Each wing of our drone has a trailing control surface on four hinges. We need the member inside the wing that carries them: 400 a year, one shape for left and right.

Measure x along the hinge line from the surface's inboard end, and distances forward from that line. Hinges sit at x −13, 216, 432 and 661. Each has a tenon 4 wide, 5 high and 3.1 long that points forward from a shoulder at 13.4. The skins leave about 14.2 of height there, all along. A rib stops you at x 666.5.

The servo's box has a foot, 14 wide and 13 high, that bears on the member's front at x −13. A stalled servo puts 100 N between that foot and the first hinge. Air load on the whole surface is 22 N. The wing is filled with foam afterwards.

The largest force, 100 N from the servo, enters at the first hinge and leaves at the foot directly opposite. It squeezes or pulls the member through its thickness and hardly bends it. The air load, 22 N over four hinges, is small. Plywood 3 mm thick is enough; I laser-cut and varnish it, but leave bare wood wherever it is glued: on the edges, in the mortises, and under the hinges and the foot.

The hinge line runs parallel to the trailing edge, so the height between the skins stays the same and the spar is a plain strip, 14 high. That leaves 0.1 mm for glue at each skin along the rear edge. The skins spread forward, so it is about 0.4 mm along the front edge, and the glue must be thick enough to fill that. It runs from x −20, the foot's inboard edge, to 666, just short of the rib.

Four mortises, 4.2 × 5.2, take the tenons with a glue line all round, and 4.4 mm of plywood remains above and below each. Cut in one pass, they put all four hinges on one line to within that glue line of 0.1 mm. The single long hinge wire has only 0.03 mm of play, so that isn't enough: I bond the hinges with the spar flat on a straight board and a straight, waxed wire through all four until the glue has set.

The part in CadQuery (millimetres):

```python
"""Rear spar. x is measured as in the brief; y = 0 is the middle of the plywood, 15 mm forward of the hinge line, and z points up."""

import cadquery as cq

GLUE = 0.1
PLY = 3
ELEVON_L = 648
REAR_SPAR_H = 14
REAR_SPAR_ENDS = (-20, 666)
HINGE_TENON = (4, 5)
HINGE_L = 12
HINGE_BLOCK_GAP = 7
END_HINGES, MIDDLE_HINGES = (-HINGE_BLOCK_GAP - HINGE_L / 2, ELEVON_L + HINGE_BLOCK_GAP + HINGE_L / 2), (ELEVON_L / 3, 2 * ELEVON_L / 3)

result = (
    cq.Workplane("XZ")
    .moveTo(sum(REAR_SPAR_ENDS) / 2, 0)
    .rect(REAR_SPAR_ENDS[1] - REAR_SPAR_ENDS[0], REAR_SPAR_H)
    .extrude(PLY / 2, both=True)
    .cut(
        cq.Workplane("XZ")
        .pushPoints([(x, 0) for x in END_HINGES + MIDDLE_HINGES])
        .rect(HINGE_TENON[0] + 2 * GLUE, HINGE_TENON[1] + 2 * GLUE)
        .extrude(PLY, both=True)
    )
)
```
